The last joint of a robot's arm turns the gripper about its own axis, and 120 spindles a year are needed for it. The tool face is the datum, and heights count toward the wrist. The gripper takes four M5 screws on a 31.5 mm circle and centres by a 20 mm bore 2.8 mm deep. Two 30 × 42 × 7 bearings lie at 18.5 to 25.5 mm and 35 to 42 mm, a 30 mm bore gear with a 4 mm key at 42 to 52 mm, and a ring magnet of the same bore above it. The grip motor screws in at 61.5 mm by an M20 × 1 nose 8 mm long. Its 16 mm bronze plunger slides inside, between 42 mm and the tool face, and pulls with up to 1,400 N. Roll torque peaks at 18 N·m, and 5 kg may hang sideways 220 mm beyond the face. A cover leaves 45.5 mm round the flange.

The sideways load puts 49 N × 258.5/16.5 = 0.8 kN on the front bearing. Journals and bore must share one axis, so they are turned in one chucking, from 7075 for the sake of the threads and thin walls.

One 30.01 mm journal carries bearings, gear and magnet, with a circlip groove at 52 mm. The 33 mm shoulder touches only the bearing's inner ring.

The plunger's 16.05 mm bore runs up to the M20 × 1 thread for the motor. The grip force thus closes through spindle and gripper and doesn't load the bearings. Anodising gives the bronze a hard surface to slide on.

The 44 mm flange has four M5 threads on 31.5 mm and a 19.95 mm pilot, 2.5 mm high. Its wall is still 1.95 mm round the bore. The gear's keyseat is milled.

CAD program (build123d, mm):

```python
"""Roll spindle. z is measured from the roll face."""

import math
from build123d import *

PITCH = {2: 0.4, 2.5: 0.45, 3: 0.5, 4: 0.7, 5: 0.8, 6: 1, 8: 1.25}
LEAD_IN = 0.5
PLAY = 0.05
TIGHT = 0.01
KEYS = {"Gear key": (5, 5, 12, 3), "Clutch key": (6, 6, 25, 3.5), "Flipper key": (6, 6, 18, 3.5), "Roll key": (4, 4, 8, 2.5)}  # DIN 6885: wide, high, long, sunk
CLIP_GROOVE, CLIP_SLOT = 2, 1.6  # DIN 471 for a 35 mm shaft: less than the shaft, and wide; a 30 mm shaft takes 1.4 less
PILOT_H = 2.5
ROLL_FACE = -80
ROLL_BEARING = (30, 42, 7)
ROLL_BEARINGS_AT = (-61.5, -45)
ROLL_GEAR_W = 8
ROLL_GEAR_AT = ROLL_BEARINGS_AT[1] + ROLL_BEARING[2]
SPINDLE_TOP, TOOL_FLANGE_D, TOOL_PCD, TOOL_PILOT = 61.5, 44, 31.5, 20
GRIP_NOSE = 20
GRIP_NOSE_L = 8
PLUNGER_D = 16
X = Vector(1, 0, 0)
Z = Vector(0, 0, 1)
DOWN = (Align.CENTER, Align.CENTER, Align.MAX)


def polar(radius, angle):
    return radius * math.cos(math.radians(angle)), radius * math.sin(math.radians(angle))


def ring(pcd, count, start=0):
    return [polar(pcd / 2, start + 360 * k / count) for k in range(count)]


def level(spots, z=0, shift=(0, 0), turn=0):
    """Spots of a pattern at the height z, turned and then shifted."""
    return [Vector(x, y, z).rotate(Axis.Z, turn) + Vector(*shift) for x, y in spots]


def section(*corners):
    """Half the section of a turned piece. A corner is (diameter, z), with a chamfer or, negative, a radius as its third."""
    with BuildSketch(Plane.XZ) as half:
        Polygon(*[(corner[0] / 2, corner[1]) for corner in corners], align=None)
        for d, z, edge in (corner for corner in corners if len(corner) > 2):
            vertex = half.vertices().sort_by_distance((d / 2, z, 0))[0]
            chamfer(vertex, edge) if edge > 0 else fillet(vertex, -edge)
    return half.sketch


def drill(spots, way, d, depth):
    """Holes from the spots inward; way points out of the face."""
    with Locations(*[Plane(spot, z_dir=way) for spot in spots]):
        Cylinder(d / 2, depth, align=DOWN, mode=Mode.SUBTRACT)


def tap(spots, way, size, depth, pitch=None):
    """Blind threads, drilled three pitches deeper."""
    pitch = pitch or PITCH[size]
    drill(spots, way, size, depth)
    drill(spots, way, round((size - pitch) * 20) / 20, depth + 3 * pitch)


def keyseat(d, key, z, side=1, run=0):
    """A closed keyway on the +x or -x side of a shaft along z; it goes on toward -z by "run"."""
    width, _, length, depth = KEYS[key]
    with BuildSketch(Plane((side * (d / 2 - depth), 0, z - run / 2), x_dir=Z, z_dir=X * side)) as slot:
        SlotOverall(length + run, width)
    extrude(slot.sketch, depth + 1, mode=Mode.SUBTRACT)


def clip_groove(d, z, less=CLIP_GROOVE, width=CLIP_SLOT):
    """The corners of a circlip's groove that begins at z."""
    return (d, z), (round(d) - less, z), (round(d) - less, z + width), (d, z + width)


d, shoulder, top = ROLL_BEARING[0] + TIGHT, ROLL_BEARINGS_AT[0] - ROLL_FACE, ROLL_GEAR_AT + ROLL_GEAR_W + 2 - ROLL_FACE
with BuildPart() as spindle:
    revolve(section((PLUNGER_D + PLAY, -PILOT_H), (TOOL_PILOT - PLAY, -PILOT_H, LEAD_IN), (TOOL_PILOT - PLAY, 0), (TOOL_FLANGE_D, 0, LEAD_IN), (TOOL_FLANGE_D, shoulder - 1, LEAD_IN), (33, shoulder - 1), (33, shoulder), (d, shoulder),
                    *clip_groove(d, top, 1.4), (d, SPINDLE_TOP, LEAD_IN), (PLUNGER_D + PLAY, SPINDLE_TOP)), Axis.Z)
    tap([(0, 0, SPINDLE_TOP)], Z, GRIP_NOSE, GRIP_NOSE_L + 1.5, 1)
    keyseat(d, "Roll key", top - 5)
    tap(level(ring(TOOL_PCD, 4, 45)), -Z, 5, 7)

result = spindle.part
```
